This is the middle housing of a diesel turbocharger, beside a 700 °C turbine. Distances run from its air-side face.

- Carries two floating sleeves, 18.92 mm outside and 11 long, centred at 36 and 62 mm, each between 1 mm snap rings.
- Turbine seal ring: 20.5 mm bore at 83.5 mm.
- Thrust plate, within a 50 mm circle: seat at 24.5 mm, M4 screws on a 36 mm circle at 0, 120 and 230°, oil inlet 14.5 mm above the axis. A thrust collar, 22 mm across and 3 mm thick, turns behind it.
- Seal plate, 62 mm, with a 0.8 mm baffle behind it: seat at 17.5 mm. It has a 2.5 mm O-ring on its rim, and a 1.75 mm retaining ring holds its front at 9.3 mm.
- 99 mm compressor wheel: back at 2.5 mm.
- Compressor housing bore 174 mm, sealed against 2 bar; a clamping ring of 168 mm bore bears at 10.5 mm.
- Turbine housing bore 100 mm; clamps bear at 60.5 mm, a heat shield at 66.5 mm.
- Oil at up to 6 bar, fed from above and drained below at 35.5 mm; M8 pairs 38.1 and 50.8 mm apart.
- 20,000 a year.

Everything here depends on the bearing bore being true to both pilots, so I choose a grey iron sand casting, turned from both ends. The mould parts through the axis and both oil pads, and one core forms the sump and the recess.

The 19 mm bore gives the sleeves 0.08 mm play. Oil enters by a 6 mm drilling and meets a 4 mm gallery, 14.5 mm above the axis. That gallery runs from the thrust seat and cuts a 28 mm ring groove round each sleeve, so two straight drillings and two ring grooves feed all the bearings. A slot 8 mm wide drains the thrust seat into the sump, and a 20 mm bore lets the oil fall out.

The groove in the disc's rim leaves 2 mm for a 2.5 mm O-ring, a 20% squeeze. A 66 mm waist joins disc and flange, and leaves room behind the flange for the clamps.

The model, in FreeCAD:

```python
"""Bearing housing, about the rotor's axis Z. The air-side face is at Z = -190.5, the turbine lies toward +Z and the oil inlet toward +Y."""

import math
import FreeCAD as App
import Part
from FreeCAD import Vector

T_BACK = -130
T_PILOT_D = 100
T_FLANGE_T = 6
BRACKET_Z = -180
DISC_D, DISC_Z, BODY_D, BODY_Z = 174, -190.5, 66, -168.5
DISC_BACK = [(81.5, -177.5), (53, -173)]
OIL_Z, OIL_PAD_Y, OIL_PAD_T, FEED_HOLES, DRAIN_HOLES, DRAIN_D = -155, 47, 11, 38.1, 50.8, 20  # two-bolt oil flanges, M8
NOSE_Z, SEAL_BORE, BORE_D, JOURNAL_Z, JOURNAL_L = -101.5, 20.5, 19, (-128.5, -154.5), 11
SNAP_D = 19.6
SNAP_W = 1.05
FEED_D = 28
FEED_W = 3
GALLERY_Y = 14.5
GALLERY_D = 4
THRUST_Z = -166
THRUST_PCD = 36
END_FLOAT = 0.08
THRUST_ANGLES = (0, 120, 230)  # one screw is out of step, so the thrust plate fits only with its oil inlet over the gallery
SPILL_W, SPILL_Y = 8, -20  # drains the thrust collar's room into the sump
RECESS_D = 52
LEDGE_Z = -173
PLATE_D = 62
RETAINER_W = 1.8
RETAINER_LIP = 4.5
O_GROOVE_W = 3.3
O_GROOVE_H = 2
O_LEAD, O_LEAD_ANGLE = 0.6, 20  # eases the seal plate's O-ring out of the retaining ring's groove
BOSS_Z = -112
IMPELLER_D = 99
IMPELLER_Z = -188
TIP_GAP = 0.5
COLLAR_D = 22
COLLAR_T = 3
SHIELD_Z = T_BACK + T_FLANGE_T
COLLAR_Z = THRUST_Z + END_FLOAT / 2
SHOULDER_Z = COLLAR_Z + COLLAR_T
PLATE_Z = IMPELLER_Z + TIP_GAP + RETAINER_LIP + RETAINER_W
SNAP_Z = [z + side * (JOURNAL_L / 2 + 0.7) for z in JOURNAL_Z for side in (1, -1)]

ORIGIN, X_AXIS, Z_AXIS = Vector(0, 0, 0), Vector(1, 0, 0), Vector(0, 0, 1)


def polar(r, angle):
    return r * math.cos(math.radians(angle)), r * math.sin(math.radians(angle))


def tan(angle):
    return math.tan(math.radians(angle))


def outline(corners):
    """The face in the XZ plane inside corners (x, z) or (x, z, radius)."""
    points = [Vector(c[0], 0, c[1]) for c in corners]
    stops = []
    for i, corner in enumerate(points):
        if len(corners[i]) == 2:
            stops.append([corner])
            continue
        radius = corners[i][2]
        before = (points[i - 1] - corner).normalize()
        after = (points[(i + 1) % len(points)] - corner).normalize()
        half = before.getAngle(after) / 2
        reach = radius / math.tan(half)
        middle = (before + after).normalize() * (radius / math.sin(half) - radius)
        stops.append([corner + before * reach, corner + middle, corner + after * reach])
    edges = []
    for i, stop in enumerate(stops):
        edges.append(Part.LineSegment(stops[i - 1][-1], stop[0]).toShape())
        if len(stop) == 3:
            edges.append(Part.Arc(*stop).toShape())
    return Part.Face(Part.Wire(edges))


def turned(corners):
    """Corners (r, z) or (r, z, radius), revolved about Z."""
    return outline(corners).revolve(ORIGIN, Z_AXIS, 360)


def disc(d, z0, z1):
    return Part.makeCylinder(d / 2, z1 - z0, Vector(0, 0, z0))


def drilled(d, depth, thread=0, thread_depth=0, mouth=0):
    """A hole down from Z = 0: countersunk mouth, thread, drilled depth and drill point."""
    top = max(d, thread) / 2
    start = [(mouth / 2, 0), (top, top - mouth / 2)] if mouth else [(top, 0)]
    tapped = [(top, -thread_depth), (d / 2, -thread_depth)] if thread else []
    return turned([(0, 0), *start, *tapped, (d / 2, -depth), (0, -depth - d / 2 * tan(20))])


def upright(piece):
    """Turns a piece's Z to Y."""
    return piece.rotated(ORIGIN, X_AXIS, -90)


def flipped(piece):
    return piece.rotated(ORIGIN, X_AXIS, 180)


M8_OIL = (6.8, OIL_PAD_T + 5.5, 8, OIL_PAD_T + 3.5, 9)
M4_HOLE = (3.3, 10.5, 4, 9, 4.6)


def groove(r0, r1, z, width):
    """Corners of a groove from radius r0 to r1, passed toward -Z."""
    return [(r0, z + width / 2), (r1, z + width / 2), (r1, z - width / 2), (r0, z - width / 2)]


NOSE = [(17, NOSE_Z), (41, NOSE_Z - 15), (41, SHIELD_Z), (T_PILOT_D / 2 - 0.53, SHIELD_Z), (T_PILOT_D / 2 - 0.03, SHIELD_Z - 0.5), (T_PILOT_D / 2 - 0.03, T_BACK)]
DISC_RIM = DISC_D / 2 - 0.08
O_RING_Z = (BRACKET_Z + DISC_Z) / 2 - 0.4
COLLAR_ROOM_R, COLLAR_ROOM_Z = COLLAR_D / 2 + 0.5, SHOULDER_Z + 0.6
RECESS = [(IMPELLER_D / 2 + 1, DISC_Z), (IMPELLER_D / 2 + 1, IMPELLER_Z + TIP_GAP), (PLATE_D / 2 + 0.8, IMPELLER_Z + TIP_GAP), (PLATE_D / 2, IMPELLER_Z + TIP_GAP + 1.4), (PLATE_D / 2, LEDGE_Z), (RECESS_D / 2, LEDGE_Z),
          (RECESS_D / 2, THRUST_Z), (COLLAR_ROOM_R, THRUST_Z), (COLLAR_ROOM_R, COLLAR_ROOM_Z), (BORE_D / 2, COLLAR_ROOM_Z)]
CLAMP_R = 44  # the turbine flange is faced down to 1 mm inside this radius


def oil_pad(holes, middle):
    """A two-bolt flange toward +Y, on its neck."""
    end, face, back = holes / 2 + 9.5, OIL_PAD_Y, OIL_PAD_Y - OIL_PAD_T
    flange = outline([(end, -7.5, 8), (end, 7.5, 8), (0, middle / 2 + 0.5, 12), (-end, 7.5, 8), (-end, -7.5, 8), (0, -middle / 2 - 0.5, 12)])
    profile = [(-40, face), (40, face), (40, back), (0, back - 1), (-40, back), (-40, face)]
    plate = Part.Face(Part.makePolygon([Vector(x, y, -middle) for x, y in profile])).extrude(Vector(0, 0, 2 * middle))
    return (
        plate.common(flange.extrude(Vector(0, 2 * face, 0)))
        .fuse(upright(disc(middle - 2, 20, OIL_PAD_Y - 2)))
        .translated(Vector(0, 0, OIL_Z))
    )


def oil_sump():
    """The room behind the turbine seal, the sump under the bearings, and the drain."""
    z0, z1 = THRUST_Z - 4, BOSS_Z - 2
    sump = Part.makeBox(30, 21, z1 - z0, Vector(-15, -40.5, z0))
    sump = sump.makeFillet(3, [e for e in sump.Edges if e.BoundBox.ZLength > 1])
    return (
        sump.common(disc(RECESS_D + 3, z0, z1))
        .fuse(turned([(0, BOSS_Z + 1), (22, BOSS_Z + 1, 3), (22, SNAP_Z[0] + 2.5, 3), (0, SNAP_Z[0] + 2.5)]))
        .fuse(Part.makeBox(10, 18, 8, Vector(-5, -23, sum(JOURNAL_Z) / 2 - 4)))
        .fuse(upright(disc(DRAIN_D, -OIL_PAD_Y - 1, -22)).translated(Vector(0, 0, OIL_Z)))
    )


BEARING_GROOVES = sorted([(z, SNAP_D, SNAP_W) for z in SNAP_Z] + [(z, FEED_D, FEED_W) for z in JOURNAL_Z])
RETAINER_GROOVE = (PLATE_Z - RETAINER_W / 2, PLATE_D + 3, RETAINER_W)
O_LEAD_IN = [(PLATE_D / 2 + O_LEAD, PLATE_Z), (PLATE_D / 2, PLATE_Z + O_LEAD / tan(O_LEAD_ANGLE))]
GALLERY_DEPTH, FEED_HOLE = JOURNAL_Z[0] + 2 - THRUST_Z, (6, OIL_PAD_Y - GALLERY_Y, 0, 0, 10)

rim = [(DISC_BACK[0][0], BRACKET_Z), (DISC_RIM, BRACKET_Z), *groove(DISC_RIM, DISC_D / 2 - O_GROOVE_H, O_RING_Z, O_GROOVE_W), (DISC_RIM, DISC_Z + 0.5), (DISC_RIM - 0.5, DISC_Z)]
body = [(CLAMP_R - 1, T_BACK), (CLAMP_R - 1, T_BACK - 1.8), (BODY_D / 2, T_BACK - 2.8, 3), (BODY_D / 2, BODY_Z, 0.8), *DISC_BACK[::-1]]
housing = (
    turned([*rim, (0, DISC_Z), (0, NOSE_Z), *NOSE, *body])
    .fuse(oil_pad(FEED_HOLES, 24))
    .fuse(oil_pad(DRAIN_HOLES, 30).rotated(ORIGIN, Z_AXIS, 180))
    .cut(oil_sump())
    .cut(turned([(0, DISC_Z), *RECESS, (BORE_D / 2, BOSS_Z), (SEAL_BORE / 2, BOSS_Z), (SEAL_BORE / 2, NOSE_Z - 1.4), (SEAL_BORE / 2 + 0.8, NOSE_Z), (0, NOSE_Z)]))
)
for z, d, width in [*BEARING_GROOVES, RETAINER_GROOVE]:
    housing = housing.cut(disc(d, z - width / 2, z + width / 2))
housing = housing.cut(turned([(0, PLATE_Z), *O_LEAD_IN, (0, O_LEAD_IN[-1][1])]))
for a in THRUST_ANGLES:
    housing = housing.cut(flipped(drilled(*M4_HOLE)).translated(Vector(*polar(THRUST_PCD / 2, a), THRUST_Z)))
r = SPILL_W / 2
spill = Part.Face(Part.Wire([
    Part.LineSegment(Vector(r, SPILL_Y, THRUST_Z), Vector(r, 0, THRUST_Z)).toShape(),
    Part.Arc(Vector(r, 0, THRUST_Z), Vector(0, r, THRUST_Z), Vector(-r, 0, THRUST_Z)).toShape(),
    Part.LineSegment(Vector(-r, 0, THRUST_Z), Vector(-r, SPILL_Y, THRUST_Z)).toShape(),
    Part.Arc(Vector(-r, SPILL_Y, THRUST_Z), Vector(0, SPILL_Y - r, THRUST_Z), Vector(r, SPILL_Y, THRUST_Z)).toShape(),
])).extrude(Vector(0, 0, COLLAR_ROOM_Z - THRUST_Z))
housing = (
    housing.cut(spill)
    .cut(flipped(drilled(GALLERY_D, GALLERY_DEPTH)).translated(Vector(0, GALLERY_Y, THRUST_Z)))
    .cut(upright(drilled(*FEED_HOLE)).translated(Vector(0, OIL_PAD_Y, OIL_Z)))
)
for turn, holes in ((0, FEED_HOLES), (180, DRAIN_HOLES)):
    for x in (-holes / 2, holes / 2):
        hole = upright(drilled(*M8_OIL)).translated(Vector(x, OIL_PAD_Y, OIL_Z))
        housing = housing.cut(hole.rotated(ORIGIN, Z_AXIS, turn))

result = housing.removeSplitter()
Part.show(result)
```
